Robot fingers of bare aluminium would slip on glass, so each gets a soft gripping face. The finger is 10 mm thick, and has a recess in its gripping side with a flat floor 41.6 mm long, 2.5 mm below the finger's face. The arm carries 5 kg at its flange, and the gripper with its camera takes about 2.5 kg of that. Two fingers together therefore hold up to 2.5 kg by friction alone, pressing with 50 to 83 N. The objects are dry laboratory vessels, round or flat, at room temperature. Forty a year.

The pads have to hold 2.5 × 9.81 = 25 N. With a friction of 0.6 and the lowest pressing force, two pads give 2 × 0.6 × 50 = 60 N, over twice the weight, which leaves room for the arm's starts and stops. That asks for a grippy rubber; silicone gives it on dry glass.

Each pad is a plain strip, 40 × 10 × 3 mm, cut from sheet by laser. A mould would gain nothing, since the shape is flat. The strip is as wide as the finger is thick and drops into the recess with 1.6 mm to spare, where it is glued. It stands 0.5 mm proud, so the vessel touches rubber before metal.

On a flat object 83 N over 400 mm² is 0.2 MPa, low enough for soft silicone. The corners are rounded to 1 mm so that they do not lift.

The model, in build123d:

```python
"""Finger pad."""

from math import radians, tan
from build123d import *

PAD = (40, 10, 3)
PITCH = {3: 0.5, 4: 0.7, 5: 0.8, 6: 1, 8: 1.25, 12: 1.75, 16: 1.5, 20: 1.5}  # M16 and M20 as on cable glands
TAP_DRILL = {3: 2.5, 4: 3.3, 5: 4.2, 6: 5, 8: 6.8, 12: 10.2, 16: 14.5, 20: 18.5}
POINT = 0.5 / tan(radians(59))  # height of a drill's point for each mm across
CUT = Mode.SUBTRACT


def pilot_of(h):
    """Diameter and depth of the drill that goes ahead of a tap or reamer."""
    if h.kind == "tap":
        return TAP_DRILL[h.d], h.depth + (0 if h.through else 3 * PITCH[h.d])
    if h.kind == "ream":
        return round(h.d - (0.1 if h.d <= 6 else 0.2 if h.d <= 13 else 0.5), 1), h.depth + (0 if h.through else 0.6)
    return h.d, h.depth


def drill(holes):
    """Cuts the holes in the piece that is being built."""
    tools = []
    for h in holes:
        d, depth = pilot_of(h)
        top = h.sink or (h.bore[0] if h.bore else h.d)
        mouth = [(top, 0), (h.d, (top - h.d) / 2)] if h.sink else [h.bore, (h.d, h.bore[1])] if h.bore else []
        tip = [(d, h.depth), (d, depth)] if depth > h.depth else []
        over = 1 if h.sink else 0.01
        corners = [(0, -over), (top + 2 * bool(h.sink), -over), *mouth, (h.d, h.depth), *tip, (0, depth + (0 if h.through else POINT * d))]
        face = Face(Wire.make_polygon([(across / 2, 0, z) for across, z in corners]))
        tools.append(Plane(h.at, z_dir=h.way).location * Solid.revolve(face, 360, Axis.Z))
    add(tools, mode=CUT)


def panel(w, h, r, plane=Plane.XY, at=((0, 0),)):
    with BuildSketch(plane) as sketch:
        with Locations(*at):
            RectangleRounded(w, h, r)
    return sketch.sketch


def make_plate(w, h, t, r=2, holes=()):
    with BuildPart() as part:
        extrude(panel(w, h, r), t)
        if holes:
            drill(holes)
    return part.part


result = make_plate(*PAD, r=1)
```
